- Carries a spool of welding wire beside a wire feeder that rides round a pipe, so gravity acts in every direction.
- Datum: the feed roll's axis, on the feeder block's back face. Y runs toward the spool, Z up.
- Feeder block: M5 threads at (−16, 47) and (0, 47), screwed from behind.
- Spool spindle: axis at (85, 72), on the same side as the block; a 28 mm flange with an M5 thread in its middle.
- Spool: 100 mm across, 45 wide, 1.06 kg full.
- A hand may lean on the spool with 200 N along its axis.
- 120 a year.

Block and spindle stand on the same plane, so a flat arm is enough. It is laser cut from 8 mm 6061, and its three 5.5 mm holes are drilled afterwards.

The outline is a straight strip 20 mm wide with round ends, from the farther block screw to the spindle, 104 mm between centres. The second block screw lies 3.8 mm off the centre line, which leaves 3.4 mm of metal beside its hole.

The spool's weight hardly matters; the leaning hand sets the thickness. It acts 89 mm from the nearer screw, where the hole leaves a width of 14.5 mm: 200 × 89 / (14.5 × 8² / 6) = 115 MPa, less than half the yield of 6061-T6. At 5 mm it would be 295 MPa, and the arm would stay bent. The part is tumbled and anodised.

CAD program (build123d, mm):

```python
"""Spool arm. Y and Z start on the feed roll's axis; X points toward the block and spool, and the block's back face lies at X = 36."""

from math import radians, tan
from build123d import *

X, Y, Z = Vector(1, 0, 0), Vector(0, 1, 0), Vector(0, 0, 1)
CLEAR = {2: 2.4, 3: 3.4, 4: 4.5, 5: 5.5, 6: 6.6}
SPOOL_AT = (85, 72)
SPOOL_ARM_X, SPOOL_ARM_W, SPOOL_ARM_SCREWS = (28, 36), 20, [(-16, 47), (0, 47)]


def mid(span):
    return (span[0] + span[1]) / 2


def size(span):
    return span[1] - span[0]


def across(way, at):
    """The sketch plane square to a main direction: (x, y) across Z, (x, z) across Y, (y, z) across X."""
    return Plane.XY.offset(at) if way == Z else Plane.XZ.offset(-at) if way == Y else Plane.YZ.offset(at)


def turned(profile, at=(0, 0, 0), way=Z, mode=Mode.ADD):
    """Revolves a list of (radius, height) about the line through at."""
    across_axis = Plane(at, z_dir=way).x_dir
    with BuildSketch(Plane(at, x_dir=across_axis, z_dir=across_axis.cross(way))) as half:
        with BuildLine():
            Polyline(*profile, close=True)
        make_face()
    revolve(half.sketch, Axis(at, way), mode=mode)


def holes(points, way, d, depth, lead=0, point=False):
    """Plain holes from points along way, with a lead-in chamfer and a drill's point if asked for."""
    mouth = [(d / 2 + lead, 0), (d / 2, lead)] if lead else [(d / 2, 0)]
    for at in points:
        turned([(0, 0), *mouth, (d / 2, depth), (0, depth + point * d / 2 * tan(radians(20)))], at, way, Mode.SUBTRACT)


first, second = SPOOL_ARM_SCREWS
with BuildPart() as p:
    with BuildSketch(across(X, SPOOL_ARM_X[0])):
        SlotCenterPoint((mid((first[0], SPOOL_AT[0])), mid((first[1], SPOOL_AT[1]))), SPOOL_AT, SPOOL_ARM_W)
    extrude(amount=size(SPOOL_ARM_X), dir=X)
    holes([(SPOOL_ARM_X[0], *at) for at in (first, second, SPOOL_AT)], X, CLEAR[5], size(SPOOL_ARM_X))

result = p.part
```
